On each side of an oil-filled track roller, something fixed to the axle has to hold the still half of the face seal and take the wheel's side thrust. That is this piece. Distances are from the roller's middle plane.

- **Axle:** 25.05 mm thick, with a shoulder of 29.94 mm diameter at 25.2.
- **Wheel's bearing:** a bronze thrust face at 25, up to 42 mm in diameter. It should have 0.2 mm of play. Side force 1 kN.
- **Seal:** iron rings of 38 mm bore on rubber rings. The housing is standard: 53 mm wide at its mouth, narrowing by 10 degrees a side, 9 deep, mouth at 37, open toward the wheel.
- **Wheel's end:** in the rollers, a 60 mm bore surrounds the piece from 34 to 48.
- **Frame:** begins at 49.5. At front wheels its arms surround the piece from 38.5 with a pocket 60 mm in diameter, whose floor is at 49.

No oil may creep out along the axle. Mud outside. 6,000 a year.

Seal housing and thrust face sit in one piece of C45, turned from bar, with the housing cut round a central boss.

The boss is 36 mm in diameter, so it passes through the seal's 38 mm bore. It reaches 11.8 mm from the housing's mouth to the axle's shoulder. The same flat end stops against the shoulder and faces the bronze, so the shoulder alone sets the 0.2 mm of play and no shims are needed. That face is induction hardened and ground.

The bore is 25 mm on a 25.05 axle. The press fit holds the collar and also closes the way for oil.

Outside it is 58 mm. In the rollers' 60 mm bore that makes a gap 1 mm wide and 11 long, which slows mud on its way to the seal. The floor behind the housing is 3 mm thick, with 2 mm radii in its corner, and the back ends 49 mm out, 0.5 short of the frame at the bottom rollers and level with the pocket's floor at the front wheels.

The part in OpenSCAD (millimetres):

```openscad
// Hub collar. Pressed onto the axle up to its shoulder. It houses the seal's fixed half, and its boss takes the bush's thrust.
// z = 0 is the housing's mouth, 37 mm from the roller's middle plane; z points away from the wheel.

$fn = 180;

LEAD_IN = 1;
END_PLAY = 0.2;
AXLE_D = 25;
CHAMBER_W = 10;
BUSH_L = 18;
BUSH_FLANGE_T = 2;
// the floating seal's standard housing
HOUSING_D = 53;
HOUSING_DEPTH = 9;
HOUSING_ANGLE = 10;
HOUSING_GAP = 3;
COLLAR_D = 58;
COLLAR_L = 12;
COLLAR_BOSS_D = 36;
COLLAR_FLOOR_R = 2;
BUSH_SEAT = CHAMBER_W / 2 + BUSH_L;
THRUST_OUT = BUSH_SEAT + BUSH_FLANGE_T;
HUB_MOUTH = THRUST_OUT + HOUSING_DEPTH;
COLLAR_MOUTH = HUB_MOUTH + HOUSING_GAP;
SHOULDER_OUT = THRUST_OUT + END_PLAY;

COLLAR_BOSS_L = COLLAR_MOUTH - SHOULDER_OUT;

// Points on an arc about c, from angle a0 to a1.
function arc(c, r, a0, a1, steps = 24) =
    [for (i = [0 : steps]) let (a = a0 + (a1 - a0) * i / steps) c + r * [cos(a), sin(a)]];

// Half section of the collar: x is the radius, y the height.
module collar_profile() {
    c = LEAD_IN / 2;
    bore_r = AXLE_D / 2;
    boss_r = COLLAR_BOSS_D / 2;
    collar_r = COLLAR_D / 2;
    fillet_z = HOUSING_DEPTH - COLLAR_FLOOR_R;
    // centre of the fillet between the housing's floor and its tapered wall
    fillet_x = HOUSING_D / 2 - fillet_z * tan(HOUSING_ANGLE) - COLLAR_FLOOR_R / cos(HOUSING_ANGLE);

    polygon(concat(
        // boss
        [[bore_r, -COLLAR_BOSS_L + c],
         [bore_r + c, -COLLAR_BOSS_L],
         [boss_r - c, -COLLAR_BOSS_L],
         [boss_r, -COLLAR_BOSS_L + c]],
        // housing
        arc([boss_r + COLLAR_FLOOR_R, fillet_z], COLLAR_FLOOR_R, 180, 90),
        arc([fillet_x, fillet_z], COLLAR_FLOOR_R, 90, HOUSING_ANGLE),
        [[HOUSING_D / 2, 0]],
        // rim and outer face
        [[collar_r - c, 0],
         [collar_r, c],
         [collar_r, COLLAR_L - c],
         [collar_r - c, COLLAR_L],
         [bore_r + c, COLLAR_L],
         [bore_r, COLLAR_L - c]]
    ));
}

rotate_extrude() collar_profile();
```
